This part closes the lower end of an air valve in a robot tool, and guides the valve's stainless poppet. Heights are from the block's underside, in mm.
- Bore: 20 across up to 4.8, then 18, with a lead-in between them. A port breaks into it from 10.6 up and must stay open.
- A circlip in the 20 bore has its upper face at 3 and holds the part in.
- Seal: one O-ring, 15.5 × 1.5.
- Spring: 12 outside, 9.6 inside; its lower end rests on this part at 10.
- Poppet: 8.5 across at its lower end, which stands at 21.5 when shut. A 5 mm hole runs 16 up into it, vented by a 1.5 mm cross hole near its end. Guide it over its whole travel and stop it after 10.
- 6.9 bar, up to 41 N from the spring, some 200 strokes a day without fresh grease.
- It must come out for a new seal.
- 800 a year.

The poppet slides on this part with little grease. Brass runs on stainless steel without seizing, and C360 turns fast, so the whole part comes off the lathe.

A head of 19.84, 1.5 thick, rests on the circlip and leaves 0.3 below the bore's shoulder, so the clip can always snap in. Pressure presses it down with 0.69 × 254 = 176 N, plus the spring. Above it a 17.92 plug carries the O-ring in a groove 2 wide with a 15.6 root, which squeezes the 1.5 cord by 20 %. The plug ends at 10, just under the port, and is the spring's seat.

An 8.5 boss centres the spring and ends at 11.5, where the poppet lands after 10 mm. From it rises a post of 4.92, 15 long. It reaches 5 mm into the shut poppet and 15 into the open one, 1 short of the hole's end. Its tip is chamfered by 0.5 to find the hole.

The model, in CadQuery:

```python
"""Valve guide. Closes the valve's bore from below, seats the spring, and guides and stops the poppet.

Heights here are from the guide's own underside, which stands 3 above the block's.
"""

import cadquery as cq

EDGE = 0.5
VALVE_BORE = 18
SLEEVE_D = 8.5
CLIP_BORE = 20
GUIDE_HEAD = 1.5
GUIDE_SEAL = 4.5
GUIDE_H = 7
BOSS_H = 1.5
POST_D = 5
POST_H = 15
SLIDE = 0.08  # running clearance
GROOVE_W = 2
GROOVE_DEPTH = 1.2


def turned(*profile):
    """A solid of revolution from (diameter, z) corners."""
    return (
        cq.Workplane("XZ")
        .polyline([(d / 2, z) for d, z in profile])
        .close()
        .revolve(360, (0, 0), (0, 1))
    )


def groove_root(bore):
    return bore - 2 * GROOVE_DEPTH


head, plug, root = CLIP_BORE - 2 * SLIDE, VALVE_BORE - SLIDE, groove_root(VALVE_BORE)
low, high, stop = GUIDE_SEAL - GROOVE_W / 2, GUIDE_SEAL + GROOVE_W / 2, GUIDE_H + BOSS_H
guide = turned((0, 0), (head, 0), (head, GUIDE_HEAD), (plug, GUIDE_HEAD), (plug, low), (root, low), (root, high), (plug, high),
               (plug, GUIDE_H), (SLEEVE_D, GUIDE_H), (SLEEVE_D, stop), (POST_D - SLIDE, stop),
               (POST_D - SLIDE, stop + POST_H), (0, stop + POST_H))
guide = guide.faces(">Z").edges().chamfer(EDGE)

result = guide
```
